A stirrer's sloping console needs a face that lets the display and lamps show but keeps out spills, detergent and ethanol. In panel coordinates, with x across and y up the slope, it lies in a recess 0.5 mm deep with corners at (±66.3, −3.8) and (±71.4, −68.4) mm and a lower edge bowed through (0, −78.5); an adhesive sheet takes up 0.25 mm of that depth. The display shows 74 x 20 mm at (0, −30), two lamps sit at (±21, −50.5), and a warning triangle at (0, −62.5). Under 28.5 mm knobs centred at (±41.5, −61) stand collars 2.5 mm proud; they lean down the slope, and at the surface are 14 mm across and centred at (±41.5, −62.4). We make 10,000 consoles a year.

Any joint round a display is a place for liquid to enter, so a single clear film covers display, lamps and triangle without a break. PET stands wiping with detergent and ethanol. At 0.25 mm on its 0.25 mm adhesive sheet, it lies flush with the console and leaves no edge to catch a cloth.

Only the knobs need openings. The holes are 18.5 mm across: at least 0.8 mm clear of the leaning collars, and 5 mm inside the knobs' edges, so they stay hidden.

The outline follows the recess with 0.2 mm or more of play, and its corners are rounded to 1 mm. It is die cut in one stroke. The narrowest web, between a knob hole and the bowed lower edge, is about 4 mm, enough to cut and handle without tearing.

The model, in OpenSCAD:

```openscad
// Overlay. One clear film over display, lamps and warning, pierced only round the knobs' collars.

$fn = 96;

eps = 0.01;
SIDES = [-1, 1];
OVERLAY = [[66, -4], [71, -68], [0, -78]];  // upper corner, lower corner, middle of the bow
FILM_T = 0.25;
KNOBS = [for (s = SIDES) [s * 41.5, -61]];
COLLAR_HOLE = 18.5;
CORNER_R = 1;
BOW_STEPS = 64;

module overlay_outline() {
    upper = OVERLAY[0];
    lower = OVERLAY[1];
    bow = OVERLAY[2];
    rise = lower.y - bow.y;
    bow_r = (lower.x * lower.x + rise * rise) / (2 * rise);
    half_angle = asin(lower.x / bow_r);

    offset(r = CORNER_R) offset(delta = -CORNER_R)
        polygon(concat(
            [for (i = [0:BOW_STEPS])
                let (a = half_angle * (2 * i / BOW_STEPS - 1))
                [bow_r * sin(a), bow.y + bow_r * (1 - cos(a))]],
            [upper, [-upper.x, upper.y]]
        ));
}

module overlay() {
    difference() {
        linear_extrude(height = FILM_T)
            overlay_outline();
        for (p = KNOBS)
            translate([p.x, p.y, -eps])
                cylinder(d = COLLAR_HOLE, h = FILM_T + 2 * eps);
    }
}

overlay();
```
